The two panels of an inverted V-tail meet on the aircraft's middle plane. This part ends the left panel there. Datum: the panel's leading edge at that plane, x aft, y down the panel.

- The panel slopes 34.8° from level. Section: symmetric, chord 290 mm, 11% thick, cut off at x 212 for the control surface.
- The panel's first rib and skins begin at y 64.
- A 16 mm carbon tube at x 72 begins at y 40 and is bonded in.
- Two level pins, 6 x 24 mm, at x 45 and 150, go half into each side. They are glued into this one.
- A metal strap, 22 mm wide, crosses the ridge at x 100 and lies flat to y 50. Its 2.9 mm tapping screws are at y 16 and 42.
- About 60 N passes across the joint, which comes apart for transport.
- As light as possible; 100 a year.

A slanted, hollow end with bosses inside has no simple split for a mould, and the number is small. I print it in PA12, with a 1 mm wall; the face on the middle plane is 1.5 mm thick, and the rear wall 1.7 mm.

Outside it carries on the panel's section and is cut off along the middle plane, so that both sides meet face to face. The 60 N is small, so material stands only where something is fixed:

- a sleeve with a 16.25 mm bore, which takes the last 24 mm of the tube;
- two 11 mm bosses with 6.2 mm holes, 12.5 mm deep, for half of each pin;
- two 8 mm bosses with 2.3 mm pilots for the strap's screws.

The strap needs a flat seat on a curved skin, so a pad rises 0.6 mm over the curve. The end wall is glued to the first rib. Two 14 mm holes in it let the loose powder out.

The model, in build123d:

```python
"""Apex cap left.

x runs forward from the leading edge, so the brief's x 72 is -72 here; y runs down the panel, and z out of its upper face.
"""

import math
from functools import cache
from typing import NamedTuple
from build123d import *

class Panel(NamedTuple):
    root: float  # chords
    tip: float
    sweep: float  # of the leading edge
    length: float
    thick: float  # shares of the chord
    camber: float
    hinge: float
    wall: float
    edge: float  # half the trailing edge's thickness, at the root


BOOM_Y = 505
BOOM_Z = 463
TAIL = Panel(290, 290, 0, 615, 0.11, 0, 0.74, 0.8, 1.3)
TAIL_X, TAIL_SLOPE = -1415, 34.8
TAIL_SKIN = (64, 565)  # where the panel's skins begin and end
TAIL_PRINT_WALL = 1
TAIL_TUBE_X, TAIL_TUBE_D, TAIL_TUBE = -72, 16, (40, 590)
STRAP_X = -100
STRAP_W = 22
STRAP_Z = 16.9
STRAP_END = 50
STRAP_SCREWS = (16, 42)
APEX_DOWELS = (-45, -150)
FLAP_GAP = 1.3
LEAF_T = 0.8


def facing(origin, z, x=None):
    return Plane(origin, x_dir=x, z_dir=z).location


def point(place, x=0, y=0, z=0):
    return (place * Pos(x, y, z)).position


def solve(function, low, high):
    """Where a function passes zero between two values."""
    for _ in range(40):
        middle = (low + high) / 2
        low, high = (middle, high) if (function(middle) > 0) == (function(low) > 0) else (low, middle)
    return low


def spline(points, closed=False):
    return Edge.make_spline(points, periodic=closed, parameters=list(range(len(points) + closed)))


def joined(first, second):
    """The outline between two curves that run the same way."""
    ends = [Edge.make_line(first @ k, second @ k) for k in (0, 1) if (first @ k - second @ k).length > 1e-4]
    return Wire([first, *ends, second])


def rod(start, end, diameter):
    start, end = Vector(start), Vector(end)
    return Solid.make_cylinder(diameter / 2, (end - start).length, Plane(start, z_dir=end - start))


UPRIGHT = Plane.XZ.location  # its normal points to -y
TAIL_AT = Pos(TAIL_X, BOOM_Y, BOOM_Z) * Rot(-TAIL_SLOPE, 0, 0) * Pos(0, -TAIL.length, 0)


def chord(p, y):
    return p.root + (p.tip - p.root) * y / p.length


def foil_point(p, y, s, side, inset=0.0):
    def on_skin(u):
        t = u * u
        half = 5 * p.thick * (0.2969 * u - 0.126 * t - 0.3516 * t ** 2 + 0.2843 * t ** 3 - 0.1036 * t ** 4)  # NACA four-digit section
        mean = p.camber * (1 - ((t - 0.4) / (0.4 if t < 0.4 else 0.6)) ** 2)
        return Vector(-p.sweep * y / p.length - t * chord(p, y), y, (mean + side * (half + t * p.edge / p.root)) * chord(p, y))

    root = math.sqrt(s)
    run = (on_skin(root + 1e-5) - on_skin(root - 1e-5)).normalized()
    return on_skin(root) + Vector(-run.Z, 0, run.X) * (inset * side)


def share_at(p, y, x):
    return (-p.sweep * y / p.length - x) / chord(p, y)


def foil_z(p, x, y, side, inset=0.0):
    return foil_point(p, y, solve(lambda s: foil_point(p, y, s, side, inset).X - x, 0, 1.05), side, inset).Z


def foil_points(p, y, side, inset=0.0, end=1.0):
    """From the leading edge to a square cut at the end."""
    x = foil_point(p, y, end, side).X
    return [*(foil_point(p, y, end * (k / 24) ** 2, side, inset) for k in range(24)), Vector(x, y, foil_z(p, x, y, side, inset))]


def foil(p, y, inset=0.0, end=1.0, moved=lambda q: q):
    return joined(*(spline([moved(q) for q in foil_points(p, y, side, inset, end)]) for side in (1, -1)))


def on_skin(p, x, y, side, inset=0.0):
    """Tangent to the skin, with z upward."""
    front, back = (Vector(x + d, y, foil_z(p, x + d, y, side, inset)) for d in (1, -1))
    run = (front - back).normalized()
    return facing((front + back) / 2, (-run.Z, 0, run.X), run)


def hinge_point(p, y):
    return foil_point(p, y, p.hinge, 1, p.wall + LEAF_T / 2 + 0.03)


TAIL_SKIN_END = {side: share_at(TAIL, 0, hinge_point(TAIL, 0).X + ahead) for side, ahead in ((1, FLAP_GAP), (-1, 2))}
APEX = TAIL_AT.inverse() * Pos(TAIL_X, 0, TAIL_AT.position.Z)  # level, on the plane of symmetry


@cache
def make_apex_cap():
    end, wall = TAIL_SKIN[0], TAIL_PRINT_WALL
    with BuildPart() as room:
        extrude(Face(foil(TAIL, end - wall, wall, TAIL_SKIN_END[-1] - 0.006)), amount=90, dir=(0, -1, 0))
        split(bisect_by=Plane(APEX * Pos(0, 1.5, 0) * UPRIGHT), keep=Keep.BOTTOM)
        add(rod((TAIL_TUBE_X, TAIL_TUBE[0] - 3, 0), (TAIL_TUBE_X, end, 0), TAIL_TUBE_D + 4), mode=Mode.SUBTRACT)
        for x in APEX_DOWELS:
            add(rod(point(APEX, x), point(APEX, x, 15), 11), mode=Mode.SUBTRACT)
        for y in STRAP_SCREWS:
            add(rod((STRAP_X, y, STRAP_Z - 12), (STRAP_X, y, STRAP_Z), 8), mode=Mode.SUBTRACT)
    with BuildPart() as cap:
        extrude(Face(foil(TAIL, end, 0, TAIL_SKIN_END[-1])), amount=90, dir=(0, -1, 0))
        split(bisect_by=Plane(APEX * UPRIGHT), keep=Keep.BOTTOM)
        with Locations((STRAP_X, (STRAP_END - 6) / 2, STRAP_Z - 0.6)):  # the strap's seat
            Box(STRAP_W, STRAP_END + 6, 1.2)
        add(room.part, mode=Mode.SUBTRACT)
        add(rod((TAIL_TUBE_X, TAIL_TUBE[0] - 1, 0), (TAIL_TUBE_X, end + 1, 0), TAIL_TUBE_D + 0.25), mode=Mode.SUBTRACT)
        for x in APEX_DOWELS:
            add(rod(point(APEX, x, -1), point(APEX, x, 12.5), 6.2), mode=Mode.SUBTRACT)
        for y in STRAP_SCREWS:
            add(rod((STRAP_X, y, STRAP_Z - 10), (STRAP_X, y, STRAP_Z + 1), 2.3), mode=Mode.SUBTRACT)
        for x in (-35, -140):  # the powder leaves here
            add(rod((x, end - 3, 0), (x, end + 1, 0), 14), mode=Mode.SUBTRACT)
    return cap.part


result = make_apex_cap()
```
